The visible middle of a bone-shaped rolling dog toy is yours: a sleeve that slides onto a core from the left and comes off again for washing. Origin at the toy's middle on the wheel axis, x right; the floor is 32 mm below.

The core has a 17 mm radius on the left. On the right it flares to 21.2 mm at x = 38. Its front is flat, 15.6 mm from the axis. A stop stands at x = 46.35, up to 22.8 mm radius. At x = −46.35, centred on the rear, is a spring barb 5 mm wide that reaches 19.2 mm radius. The wheels' rims start at |x| = 44.6 and are open inside to 23.5 mm radius.

The front carries a face strip, 60 × 6 × 2 mm with round ends, flush with the surface. Two lit eyes of 15 × 2.3 sit at x = ±15, with two status lights between them. A dog's paw puts 150 N on top of the middle. Make 50,000 a year.

PC takes the paw and the teeth. The outside is one arc, 19 mm radius at the waist and 25.25 at the ends, which leaves 6.7 mm to the floor. At each end a neck of 23 mm radius runs inside the wheel's rim, so hair has to turn a corner.

The bore is 17.2 mm at the waist and widens both ways. That lets two side cores meet in the middle of the mould, while two halves form the waisted outside. The wall at the waist is 1.8 mm. Under 150 N it closes the 0.2 mm gap and rests on the core.

The core's left half is slimmer than the bore, so five ribs centre it there, with 0.65 mm of gap left at the end. Four have ramped ends. The rear one ends square, so that the barb locks behind it. A flat inside the front keys the cover against turning. The strip's recess leaves a 1.2 mm floor, with slots for the eyes and the status lights.

The part in CadQuery (millimetres):

```python
"""Cover."""

import cadquery as cq

AXIS_Z = 32  # the wheel axis over the floor; heights below count from this axis, stations (_X) from the middle
COVER_HALF, COVER_END_R, WAIST_R, COVER_EDGE = 43.75, 25.25, 19, 0.4
NECK_R, NECK_END, SHOULDER_RISE = 23, 46.25, 0.4
BORE_R = 17.2
MOUTH_X, MOUTH_R, MOUTH_END_R = 38, 21.45, 21.6
COVER_RIB_X, COVER_RIB_ANGLES = 44, (60, 120, 240, 300)  # the ribs that centre the left end on the core
COVER_RIB_WAIST, COVER_RIB_END = (17.25, 17.7, 1.7), (17.65, 22.3, 0.9)  # edge radius, root radius, thickness
RIB_RAMP, RIB_RAMP_ANGLE, CATCH_RIB_MORE = 3, 30, 0.7  # the rear rib is thicker and ends square, for the catch
BED_DEPTH = 3.2  # from the cover's front line to the flat inside, which keys the cover to the core
STRIP_L, STRIP_H = 60, 6
EYE_L, EYE_H, EYE_X = 15, 2.3, 15
STRIP_T = 2
INLAY_GAP = 0.1
STATUS_WINDOW = (5.5, 2.3)


def waist_body():
    end = [(COVER_HALF, COVER_END_R), (COVER_HALF + SHOULDER_RISE, NECK_R), (NECK_END, NECK_R), (NECK_END, 0)]
    wire = (
        cq.Workplane("XY")
        .moveTo(-COVER_HALF, COVER_END_R)
        .threePointArc((0, WAIST_R), (COVER_HALF, COVER_END_R))
        .polyline(end + [(-x, r) for x, r in reversed(end)])
        .close()
        .val()
    )
    outline = cq.Sketch().face(wire).vertices(">Y").fillet(COVER_EDGE).reset()
    return cq.Workplane("XY").placeSketch(outline).revolve(360, (0, 0, 0), (1, 0, 0))


def front_layer(depth):
    """All that lies before a face which follows the cover's front line at this depth."""
    return (
        cq.Workplane("XY")
        .moveTo(-COVER_HALF, depth - COVER_END_R)
        .threePointArc((0, depth - WAIST_R), (COVER_HALF, depth - COVER_END_R))
        .lineTo(COVER_HALF, -AXIS_Z)
        .lineTo(-COVER_HALF, -AXIS_Z)
        .close()
        .extrude(WAIST_R / 2, both=True)
    )


def front_slots(length, height, xs=(0,), grow=0):
    """Round-ended bars that run forward from the axis."""
    return (
        cq.Workplane("XZ")
        .pushPoints([(x, 0) for x in xs])
        .slot2D(length + 2 * grow, height + 2 * grow)
        .extrude(AXIS_Z)
    )


def cover_rib(length, more=0):
    """A rear rib that runs from the waist to the left."""
    (edge, root, thick), (end_edge, end_root, end_thick) = COVER_RIB_WAIST, COVER_RIB_END
    return (
        cq.Workplane("YZ")
        .moveTo((edge + root) / 2, 0)
        .rect(root - edge, thick + more)
        .workplane(offset=-length)
        .moveTo((end_edge + end_root) / 2, 0)
        .rect(end_root - end_edge, end_thick + more)
        .loft()
    )


def cover_bore():
    """The room inside the cover, with its flat; the right half is a smooth funnel that leads the core in."""
    ramp = (
        cq.Workplane("XY")
        .box(2 * RIB_RAMP + 2, 2 * RIB_RAMP, RIB_RAMP)
        .translate((0, -RIB_RAMP, 0))
        .rotate((0, 0, 0), (0, 0, 1), -RIB_RAMP_ANGLE)
        .translate((RIB_RAMP - COVER_RIB_X, COVER_RIB_END[0], 0))
    )
    rib = cover_rib(COVER_RIB_X).cut(ramp)
    bore = (
        cq.Workplane("XY")
        .moveTo(-MOUTH_X, MOUTH_R)
        .threePointArc((0, BORE_R), (MOUTH_X, MOUTH_R))
        .lineTo(NECK_END, MOUTH_END_R)
        .lineTo(NECK_END, 0)
        .lineTo(-NECK_END, 0)
        .lineTo(-NECK_END, MOUTH_END_R)
        .close()
        .revolve(360, (0, 0, 0), (1, 0, 0))
        .cut(front_layer(BED_DEPTH))
    )
    for angle in COVER_RIB_ANGLES:
        bore = bore.cut(rib.rotate((0, 0, 0), (1, 0, 0), angle))
    return bore.cut(cover_rib(NECK_END, CATCH_RIB_MORE))


result = (
    waist_body()
    .cut(cover_bore())
    .cut(front_slots(STRIP_L, STRIP_H, grow=INLAY_GAP).intersect(front_layer(STRIP_T)))
    .cut(front_slots(EYE_L, EYE_H, (-EYE_X, EYE_X)))
    .cut(front_slots(*STATUS_WINDOW))
)
```
